Needed: 2,000 arms a year for a racing quadcopter, each holding one motor, with one pattern for all four corners, the same way up. From the corner screw (M3, vertical), the motor axis lies 73.6 mm outward; two plates clamp the root between faces 5 mm apart, up to 5 mm outside that screw, the upper one in a groove 12.65 mm wide. The neighbouring root begins at a plane 45 degrees to the arm that crosses its axis 23.3 mm inward, on either side depending on the corner, and a shared M3 screw stands in that plane, 20.2 mm inward and 3.2 mm off the axis; the arm must slide out past it. The motor is 28 mm across and weighs 34 g, with four M3 x 5 screws on a 16 mm circle, entering at most 3.5 mm, and a 7 mm shaft clip. It pulls up with 14 N, and a hard landing pushes up with 100 N. Vibration must stay above 120 Hz, damage must show without splinters, and weight counts.

Stiffness at low weight, and bending rather than splintering, point to 7075-T6. A laser-cut blank is milled: holes and pockets from the underside, then the outline.

The root is 12.5 mm wide, for 0.15 mm of play. Mitres and open notches on both sides let one pattern fit every corner and slide out.

The shank is 9 x 5 mm, with a pocket below that leaves a 0.8 mm skin. The pocket widens outward as the moment falls. At 17 mm from the corner screw the section modulus is 23 mm³, so the landing gives 100 × 56.6 / 23 = 246 MPa, about half of yield. At an estimated 36 N/mm, with the motor and 5 g of arm, the frequency is about 153 Hz.

The pad's floor is 2 mm at the screws, so they enter the motor by 3 mm. An 8 mm bore clears the clip. Two prongs reach 18.3 mm from the motor axis, 4 mm past its body, at about 45 degrees to the arm.

The part in CadQuery (millimetres):

```python
"""Arm."""

import math
import cadquery as cq

CORNER_X, CORNER_Y = 16.5, 32  # corner screws and standoffs
ARM_ANGLE = 45
ARM_REACH = 73.6  # corner screw to motor centre; leaves 10 between the tips of 127 mm propellers
CENTRE_SCREW_Y = 20  # one screw between the two roots of each pair of arms
SCREW_HOLE = 3.2  # M3, close fit
HOLE_LEAD_IN = 0.3  # where a frame screw enters a piece
ARM_T = 5
SHANK_W, ROOT_W = 9, 12.5
FLARE_LENGTH, SHOULDER_R = 17, 8
ROOT_TIP_R = 1  # where the two mitres of a root meet
MITRE_GAP = 0.3  # between the two roots of a pair
MOTOR_CIRCLE, MOTOR_BORE = 16, 8  # standard 16 x 16 M3 seat of 22xx and 23xx motors
PAD_CORNERS = [(-13.5, SHANK_W / 2, 8), (-6.5, 12.5, 4.5), (0.3, 8.3, 6), (14.3, 15.5, 1.8)]  # neck, lobe, waist, prong: x, y from the motor, radius
PAD_FORK = (9.7, 0, 8)
POCKET_R = 1.6
ARM_SKIN, PAD_FLOOR = 0.8, 2  # left over the pockets; the motor takes M3 x 5 screws
ROOT_POCKET = [(-17.2, 5.3, 2.4), (-3, 4.4, 3)]
SHANK_POCKET = [(4.5, 1.8, 1.7), (ARM_REACH - 16, 3, 20), (ARM_REACH - 5, 2.7, POCKET_R)]  # the walls taper with the bending moment
PAD_POCKET = [(-14, 2.3, POCKET_R), (-6.3, 11.2, 3.4), (0.3, 7.25, 7), (12.9, 13.7, POCKET_R), (8.7, 0, 9)]  # x from the motor
BORE_COLLAR = 9.6  # stands in the pad's pocket, so that the motor bore keeps its length
MOTOR_HOLES = [(ARM_REACH + MOTOR_CIRCLE / 2 * math.cos(math.radians(a)), MOTOR_CIRCLE / 2 * math.sin(math.radians(a))) for a in range(45, 360, 90)]
SIN, COS = math.sin(math.radians(ARM_ANGLE)), math.cos(math.radians(ARM_ANGLE))


def both_halves(half):
    """The corners of one half of an outline, and their mirror images about X."""
    return half + [(x, -y, r) for x, y, r in reversed(half) if y]


def from_motor(corners):
    return [(ARM_REACH + x, y, r) for x, y, r in corners]


def rounded_prism(wire, corners, height):
    """The wire with its corners rounded (x, y, radius), extruded from Z = 0."""
    face = cq.Face.makeFromWires(wire)
    for x, y, r in corners:
        corner = min(face.Vertices(), key=lambda v: math.hypot(v.X - x, v.Y - y))
        face = face.fillet2D(r, [corner])
    return cq.Workplane("XY").add(face.outerWire()).toPending().extrude(height)


def pocket(half, depth):
    corners = both_halves(half)
    wire = cq.Wire.makePolygon([cq.Vector(x, y, 0) for x, y, r in corners], close=True)
    return rounded_prism(wire, corners, depth)


def arm_blank():
    """Along +X from the corner screw. The root is mitred on both sides, so that one arm fits all four places. Its notches for the centre
    screw are open along the arm: it slides into its groove as far as that screw, and out again for repair."""
    pad = both_halves(from_motor([*PAD_CORNERS, PAD_FORK]))
    tip_x = -(CORNER_X - MITRE_GAP / 2) / COS
    mitre_x = tip_x + ROOT_W / 2 * SIN / COS
    back = CORNER_Y - CENTRE_SCREW_Y
    notch_x, notch_y = -CORNER_X * COS - back * SIN, back * COS - CORNER_X * SIN

    shank = [(FLARE_LENGTH, SHANK_W / 2), *[p[:2] for p in pad], (FLARE_LENGTH, -SHANK_W / 2)]
    root = [(0, -ROOT_W / 2), (mitre_x, -ROOT_W / 2), (tip_x, 0), (mitre_x, ROOT_W / 2), (0, ROOT_W / 2)]
    flares = [
        cq.Edge.makeTangentArc(
            cq.Vector(FLARE_LENGTH, side * SHANK_W / 2, 0),
            cq.Vector(-1, 0, 0),
            cq.Vector(0, side * ROOT_W / 2, 0),
        )
        for side in (1, -1)
    ]
    shank_edges, root_edges = (
        cq.Wire.makePolygon([cq.Vector(x, y, 0) for x, y in points]).Edges() for points in (shank, root)
    )
    outline = cq.Wire.assembleEdges([*shank_edges, flares[1], *root_edges, flares[0]])

    corners = pad + both_halves([(0, ROOT_W / 2, SHOULDER_R), (tip_x, 0, ROOT_TIP_R)])
    notches = (
        cq.Workplane("XY")
        .pushPoints([(notch_x - ROOT_W / 2, side * notch_y) for side in (1, -1)])
        .slot2D(ROOT_W + SCREW_HOLE, SCREW_HOLE)
        .extrude(ARM_T)
    )
    return rounded_prism(outline, corners, ARM_T).cut(notches)


# The pockets of root, shank and pad
root_pocket = pocket(ROOT_POCKET, ARM_T - ARM_SKIN)
shank_pocket = pocket(SHANK_POCKET, ARM_T - ARM_SKIN)
collar = cq.Workplane("XY").center(ARM_REACH, 0).circle(BORE_COLLAR / 2).extrude(ARM_T)
pad_pocket = pocket(from_motor(PAD_POCKET), ARM_T - PAD_FLOOR).cut(collar)

arm = arm_blank().cut(root_pocket).cut(shank_pocket).cut(pad_pocket)
arm = (
    arm.faces("<Z")
    .workplane(origin=(0, 0, 0))
    .cskHole(SCREW_HOLE, SCREW_HOLE + 2 * HOLE_LEAD_IN, 90)
)
arm = arm.faces(">Z").workplane(origin=(0, 0, ARM_T)).pushPoints(MOTOR_HOLES).hole(SCREW_HOLE)
arm = arm.faces(">Z").workplane(origin=(ARM_REACH, 0, ARM_T)).hole(MOTOR_BORE)

result = arm
```
